Both rear gearmotors of a small robot ride on this part, which swings 5 degrees each way about a fore-and-aft axis, so that all wheels stay on the floor, and then stops against the rear beam. The datum is the pivot axis, at mid-height of the 10 x 10 mm beam, and the beam's rear face.

A fixed sleeve stands on that face: a foot 9 mm across and 1.5 thick, then a 6.45 mm journal up to 9.5 mm. A ball bearing, 8 mm outside and 4 wide, starts at 18.7 mm. The motors' axis is 26 mm behind the face, at pivot height. Their gearboxes, 25 mm across and 23 long, face outward 82 mm from the pivot, each with a 7 mm boss and two M3 holes 17 apart, one above the other. Cans of 24.4 mm follow, and the tails are 43 mm apart. A cover closes round a 25 mm disc at each gearbox and hooks 0.9 mm into the top, 13 mm each side of the pivot; below, its forks reach to 10 mm from the beam. Each wheel, 108.5 mm out, brings 42 N on bumps and 0.6 N m. Fifty a year.

Weight and motor torque need different supports. The ball bearing is pressed into a 12.5 mm boss between the motors' tails, near the wheels' line, and carries the weight. A 6.5 mm bore on the journal, with 0.05 mm of play, takes the axle's pitch and yaw. A recess for the sleeve's foot shuts the rocker in between foot and bearing.

Bumps under both wheels put 42 N x 108.5 mm = 4.6 N m on the middle, just where the bore weakens the 10 mm bar. A keel below makes it 17.5 mm deep there, and a low crown covers the bore. The keel is 9 mm wide, which leaves the cover's forks free.

A saddle reaches under the beam. Its flanks slope at 5 degrees, so they meet the beam flat at each end of the swing.

Each gearbox is screwed to a 3 mm plate, and a cable tie holds the can. At 50 a year I print it in PETG, on its keel, then ream the bore and mill the bearing's seat in one set-up so that they line up.

The model, in OpenSCAD:

```openscad
/* Rocker. It turns on two spaced supports: the ball bearing, close to the wheels' line, carries the weight, and the greased bore beside the beam takes
the axle's pitch and yaw. It is shut in between the bearing and the sleeve's foot. The flanks of a saddle under the beam are the stops.
The origin is where the pivot's axis crosses the motors' axis, 26 mm behind the beam's rear face; y points away from the beam, z up. */

$fn = 96;
eps = 0.01;

BEAM = 10;
BEAM_L = 150;
GRID = (BEAM_L + BEAM) / 2;  // from the robot's middle to the rear beam's centre line
EDGE = GRID + BEAM / 2;
M3_CLOSE = 3.2;
CSK_HEAD = 6;
REAR_Y = 111;
ROCKER_GAP = 0.6;
ROCKER_SWING = 5;
REAR_REACH = REAR_Y - EDGE - ROCKER_GAP;
MOUNT_PLATE = 3;
CRADLE_Y = -11.5;
MOTOR_X = EDGE - MOUNT_PLATE;
BLEND_R = 6;
GEARBOX_PLAY = 0.1;
LEAD_IN = 0.5;
TIE_X = 43;
TIE_W = 3.6;
TIE_T = 1;
TIE_Y = -14.8;
CROWN_W = 18;  // over the pivot; it runs out toward the motors
CROWN_H = 1.5;
CROWN_L = 12;
KEEL_Z = -12.5;  // stiffens the rocker from plate to plate
KEEL_FLAT = 55;
KEEL_W = 9;
SADDLE_X = 40;  // the stops under the rear beam
SADDLE_RELIEF_X = 17;
BEARING_D = 8;
BEARING_W = 4;
BEARING_PRESS = 0.08;
SLEEVE_L = 18.7;
SLEEVE_FOOT = [9, 1.5];
FOOT_PLAY = 0.3;
JOURNAL_D = 6.5;
PIVOT_BOSS_D = 12.5;  // between the motors' tails
PIVOT_BOSS_END = SLEEVE_L + BEARING_W + LEAD_IN;
GEARBOX_D = 25;
GEARBOX_L = 23;
CAN_D = 24.4;
BOSS_D = 7;
MOTOR_HOLES = 17;
SHAFT_L = 12;
COVER_RIB_X = 13;
CATCH = [6.4, 4, 2.4];
CATCH_Y = -13.7;

bar = REAR_REACH + CRADLE_Y;
seat = (BEARING_D - BEARING_PRESS) / 2;

// The height of the rear beam's underside on the rocker, when that is swung to its stop.
function saddle_floor(x) = -BEAM / 2 / cos(ROCKER_SWING) - x * tan(ROCKER_SWING);

// A circle about the motor's axis, drawn out to the beam's height at y = root.
module teardrop(root, radius) {
    hull() {
        circle(radius);
        polygon([[root, BEAM / 2], [root, -BEAM / 2], [0, 0]]);
    }
}

// The blend between the cradle bar and the plate.
module blend() {
    intersection() {
        translate([0, CRADLE_Y, 0])
            rotate([90, 0, 0])
                linear_extrude(bar + eps)
                    difference() {
                        translate([MOTOR_X - BLEND_R, -BEAM / 2 - BLEND_R])
                            square([BLEND_R + eps, BEAM + 2 * BLEND_R]);
                        for (side = [-1, 1])
                            translate([MOTOR_X - BLEND_R, side * (BEAM / 2 + BLEND_R)])
                                circle(BLEND_R);
                    }
        rotate([90, 0, 90])
            linear_extrude(EDGE)
                teardrop(-REAR_REACH, GEARBOX_D / 2);
    }
}

// The plate that the gearbox is screwed to.
module mount_plate() {
    sink = (CSK_HEAD - M3_CLOSE) / 2;
    difference() {
        translate([MOTOR_X, 0, 0])
            rotate([90, 0, 90])
                linear_extrude(MOUNT_PLATE)
                    teardrop(-REAR_REACH, GEARBOX_D / 2);
        translate([MOTOR_X - eps, 0, 0])
            rotate([0, 90, 0])
                cylinder(r = BOSS_D / 2 + 0.15, h = MOUNT_PLATE + 2 * eps);
        for (z = [-MOTOR_HOLES / 2, MOTOR_HOLES / 2]) {
            translate([MOTOR_X - eps, 0, z])
                rotate([0, 90, 0])
                    cylinder(d = M3_CLOSE, h = MOUNT_PLATE + 2 * eps);
            translate([EDGE - sink, 0, z])
                rotate([0, 90, 0])
                    cylinder(d1 = M3_CLOSE, d2 = CSK_HEAD + 2 * eps, h = sink + eps);
        }
    }
}

// A cradle bar with the plate that the gearbox is screwed to, a blend between the two, and a channel for the tie.
module motor_mount() {
    gearbox = [GEARBOX_L + SHAFT_L + 1.5, GEARBOX_D + 2 * GEARBOX_PLAY, GEARBOX_D];
    difference() {
        union() {
            translate([-eps, -REAR_REACH, -BEAM / 2])
                cube([MOTOR_X + 2 * eps, bar, BEAM]);
            blend();
        }
        translate([MOTOR_X - gearbox[0], -gearbox[1] / 2, -gearbox[2] / 2])
            cube(gearbox);
        translate([-1, 0, 0])
            rotate([0, 90, 0])
                cylinder(d = CAN_D, h = MOTOR_X + 1);
        translate([TIE_X - (TIE_W + 0.6) / 2, TIE_Y - TIE_T - 0.4, -BEAM / 2 - eps])
            cube([TIE_W + 0.6, TIE_T + 0.4, BEAM + 2 * eps]);
    }
    mount_plate();
}

module keel() {
    translate([0, KEEL_W - REAR_REACH, 0])
        rotate([90, 0, 0])
            linear_extrude(KEEL_W)
                polygon([
                    [-eps, KEEL_Z], [KEEL_FLAT, KEEL_Z], [MOTOR_X, -BEAM / 2],
                    [MOTOR_X, 0], [-eps, 0]
                ]);
}

module saddle() {
    translate([0, eps - REAR_REACH, 0])
        rotate([90, 0, 0])
            linear_extrude(ROCKER_GAP + BEAM + eps)
                polygon([
                    [-eps, KEEL_Z], [SADDLE_X, KEEL_Z],
                    [SADDLE_X, saddle_floor(SADDLE_X)],
                    [SADDLE_RELIEF_X, saddle_floor(SADDLE_RELIEF_X)],
                    [-eps, saddle_floor(SADDLE_RELIEF_X)]
                ]);
}

// An arched rib that sinks into the bar along its length.
module crown() {
    radius = (pow(CROWN_W / 2, 2) + pow(CROWN_H, 2)) / (2 * CROWN_H);
    slope = -(CROWN_H + 0.1) / CROWN_L;
    translate([0, -REAR_REACH, 0])
        multmatrix([
            [1, 0, 0, 0],
            [0, 1, 0, 0],
            [0, slope, 1, 0],
            [0, 0, 0, 1]
        ])
            rotate([90, 0, 0])
                translate([0, 0, -CROWN_L])
                    linear_extrude(CROWN_L)
                        intersection() {
                            translate([0, BEAM / 2 + CROWN_H - radius])
                                circle(radius, $fn = 360);
                            translate([-CROWN_W / 2, BEAM / 2 - 1])
                                square([CROWN_W, CROWN_H + 2]);
                        }
}

// The bore for the sleeve, its foot and the bearing, from the beam's face on.
module pivot_bore() {
    translate([0, -REAR_REACH - ROCKER_GAP, 0])
        rotate([-90, 0, 0]) {
            cylinder(d = JOURNAL_D, h = PIVOT_BOSS_END + eps);
            cylinder(r = SLEEVE_FOOT[0] / 2 + FOOT_PLAY, h = SLEEVE_FOOT[1] + FOOT_PLAY);
            translate([0, 0, SLEEVE_L])
                cylinder(r = seat, h = PIVOT_BOSS_END - SLEEVE_L + eps);
            translate([0, 0, PIVOT_BOSS_END - LEAD_IN])
                cylinder(r1 = seat, r2 = seat + (LEAD_IN + eps) / 2, h = LEAD_IN + eps);
        }
}

module rocker() {
    difference() {
        union() {
            for (side = [0, 1])
                mirror([side, 0, 0]) {
                    motor_mount();
                    keel();
                    saddle();
                }
            crown();
            translate([0, CRADLE_Y - 1, 0])
                rotate([-90, 0, 0])
                    cylinder(d = PIVOT_BOSS_D, h = PIVOT_BOSS_END - ROCKER_GAP - bar + 1);
        }
        pivot_bore();
        for (x = [-COVER_RIB_X, COVER_RIB_X])
            translate([x - CATCH[0] / 2, CATCH_Y - CATCH[1], BEAM / 2 - CATCH[2] / 2])
                cube(CATCH);
    }
}

rocker();
```
